- Covers the 512 Hz locating coil of a sewer crawler and must let its field out of an aluminium housing.
- Datum: top face of the housing's lid. The lid has a 38.3 mm round hole, 6.3 deep.
- The coil is 32 long with 7 x 7 mm cheeks. It lies along the crawler, its axis 1 mm above the datum, and goes in from below.
- A folding arm passes overhead; stay within 12 mm of the lid.
- Inside pressure is 1 bar over the air. Outside there is sewage, grit and knocks.
- 120 a year.

A metal cover would screen the coil, so this is phenolic laminate, turned and then milled; no mould is needed. A 38 mm spigot, 2.5 long, centres it in the lid's hole. The 48 mm dome overlaps the lid by about 5 mm all round, which gives a wide face for the bond.

The 1 bar inside pushes it outward with π/4 × 38² × 0.1 = 113 N. The overlap and spigot offer several hundred square millimetres for that. The dome stands only 6.5 above the lid, well below the arm.

The coil lies in a milled slot of 34 x 7.2, whose roof is 2 mm thick, or 1.5 under the small dimple on top. Over so narrow a slot, 1 bar hardly loads it. Edges are chamfered by 0.8.

The part in CadQuery (millimetres):

```python
"""Sonde cap."""

import cadquery as cq

SONDE_R = 24
SONDE_H = 6.5
SONDE_SPIGOT, SONDE_L, SONDE_D, SONDE_ROOF = 38, 32, 7, 4.5


def make_sonde_cap():
    """The plastic dome that lets the locating coil's field out of the metal body."""
    cap = (
        cq.Workplane("XY")
        .circle(SONDE_R)
        .extrude(SONDE_H)
        .faces("<Z")
        .workplane()
        .circle(SONDE_SPIGOT / 2)
        .extrude(2.5)
        .faces("<Z or >Z")
        .edges()
        .chamfer(0.8)
    )
    pocket = (
        cq.Workplane("XY", origin=(0, 0, -2.5))
        .rect(SONDE_L + 2, SONDE_D + 0.2)
        .extrude(SONDE_ROOF + 2.5)
        .edges("|Z")
        .fillet(2.7)
    )
    return cap.cut(pocket).faces(">Z").workplane(origin=(0, 0, SONDE_H)).hole(4, 0.5)


result = make_sonde_cap()
```
